- Holds a 4 litre fleece dust bag clear of its suction box, so that air leaves through all the bag's faces.
- Datum: the box floor under the filter's axis; x rearward, y toward the service mouth, z up.
- Filter: 88 mm across, top at z 23. A curved wall beside it, 45 to 49 mm from the axis on the −y side, offers support at z 28.5.
- Inlet rails end at x −174. The box's far wall is at y −94 low down and leans outward.
- Mouth: x −184 to 24, z 6.5 to 110.5, at y 140. The cage must come out through it for access to the filter.
- Load: 2 kg of dust; a blocked bag presses with up to 10 kPa.
- 100 a year.

Air must pass under and behind the bag, so the part is a grid, not a tray. It has many thin bars in three directions; powder printing in PA12 makes them in one piece without a tool or supports.

The floor has 16 slats, 2.5 mm wide and 4 mm deep, or 10 mm over the filter, with gaps of 10 to 11 mm. It steps up from z 11 to z 38.5 over the filter, which leaves 5.5 mm of air above it. Fences at the rear and the far side hold the bag off the walls. Legs stand on the floor; beside the filter the curved wall carries the corner.

At 10 kPa each slat bears up to 31 N. Over the 100 mm between the middle ribs that bends a 4 mm deep one with some 25 MPa.

The rear fence's uprights are held only at their feet. The one at y −50 bears the most: 10 kPa over a width of 68 mm. With upright and floor 4 mm deep, it would stand 67 mm high, take 46 N and bend with some 140 MPa, where PA12 breaks at about 48 MPa. So the uprights and the ribs over the filter that hold them are 10 mm deep. The depth goes toward the bag, as the mouth leaves only 1.5 mm behind the fence and the filter lies close under the floor. The upright then stands 61 mm high, takes 41 N and bends with some 19 MPa, and its rib with some 22 MPa.

The fence's bars and the slats over the filter lie flush with the uprights and ribs on the bag's side, so that the bag slides in and out without catching. The added depth takes 0.2 litres of the bag's room; up to the box's rim 4.1 litres are left.

The cage is 99.5 mm high and the mouth 104 mm, so it lifts over the sill and slides out.

The model, in build123d:

```python
"""Bag cage. A slatted floor and two fences hold the bag off the box and off the filter, so that the air leaves through all its faces. Lifted over the mouth's sill, it draws out. The brief's datum lies at x 90, y 0, z 388.5 here."""

from build123d import *

WALL = 3  # thickness of the box's floor
BOX_Z = (385.5, 508)
CAGE_X, CAGE_Y, CAGE_Z, CAGE_T, CAGE_SLAT, CAGE_PITCH = (-83, 38, 102.5), (-93, 138), (399.5, 427, 488), 4, 2.5, 14  # front, step, rear; floor, floor over the filter, top
CAGE_DEEP = 10  # depth of the rear fence's uprights and of the floor over the filter, which hold against a blocked bag
CAGE_RIBS_Y = (-86, -50, 50, 86)


def outline(points, radii=0):
    """A flat polygon with rounded corners: one radius for all, or one for each."""
    radii = radii if isinstance(radii, list) else [radii] * len(points)
    turn = sum(a[0] * b[1] - a[1] * b[0] for a, b in zip(points, points[1:] + points[:1]))
    face = Face(Wire.make_polygon(points if turn > 0 else points[::-1]))
    for point, radius in zip(points, radii):
        if radius:
            face = face.fillet_2d(radius, [face.vertices().sort_by_distance(Vector(point))[0]])
    return face


def block(x, y, z):
    """A box between the given bounds."""
    (x0, x1), (y0, y1), (z0, z1) = sorted(x), sorted(y), sorted(z)
    return Solid.make_box(x1 - x0, y1 - y0, z1 - z0, Plane((x0, y0, z0)))


def prism(face, plane, start, end):
    """A flat face laid on a plane and drawn out along its normal."""
    return Solid.extrude(plane.offset(start) * face, plane.z_dir * (end - start))


BOX_FLOOR = BOX_Z[0] + WALL


def cage_line(grow=0, deep=0):
    """The faces that the bag lies on, from the front to the top of the rear fence; or a line that lies so far behind them, and deeper from the step on."""
    (x0, x1, x2), (z0, z1, z2) = CAGE_X, CAGE_Z
    return [(x0, z0 - grow), (x1 + grow, z0 - grow), (x1 + grow, z1 - deep), (x2 + deep, z1 - deep), (x2 + deep, z2)]


(x0, x1, x2), (y0, y1), (z0, z1, z2), t, deep, slat = CAGE_X, CAGE_Y, CAGE_Z, CAGE_T, CAGE_DEEP, CAGE_SLAT
band = outline(cage_line() + cage_line(t, deep)[::-1])
low, high = ([start + k * (end - start) / count for k in range(count + 1)] for start, end, count in
             ((x0, x1, round((x1 - x0) / CAGE_PITCH)), (x1, x2 - slat, round((x2 - x1) / CAGE_PITCH))))
floor = [(x, z0, t) for x in low] + [(x, z1, deep) for x in high]  # each slat's place, top and depth
legs = [(x, y, z0) for x in (x0, (x0 + x1) / 2, x1) for y in CAGE_RIBS_Y] + [(x2 + deep - t, y, z1) for y in CAGE_RIBS_Y[2:]]
with BuildPart() as cage:
    add([prism(band, Plane.XZ, -y - t / 2, -y + t / 2) for y in CAGE_RIBS_Y])
    add(prism(band, Plane.XZ, -y1, slat - y1))
    add([block((x, x + t), (y - t / 2, y + t / 2), (BOX_FLOOR, z)) for x, y, z in legs])
    add([block((x, x + slat), (y0, y1), (z - depth, z)) for x, z, depth in floor])
    add([block((x2, x2 + t), (y0, y1), (z2 - k * CAGE_PITCH - slat, z2 - k * CAGE_PITCH)) for k in range(round((z2 - z1) / CAGE_PITCH))])
    add([block((x, x + slat), (y0, y0 + t), (z, z2)) for x, z, _ in floor[:len(low) - 1] + floor[len(low):]] + [block((x0, x2), (y0, y0 + t), (z2 - slat, z2))])

result = cage.part
```
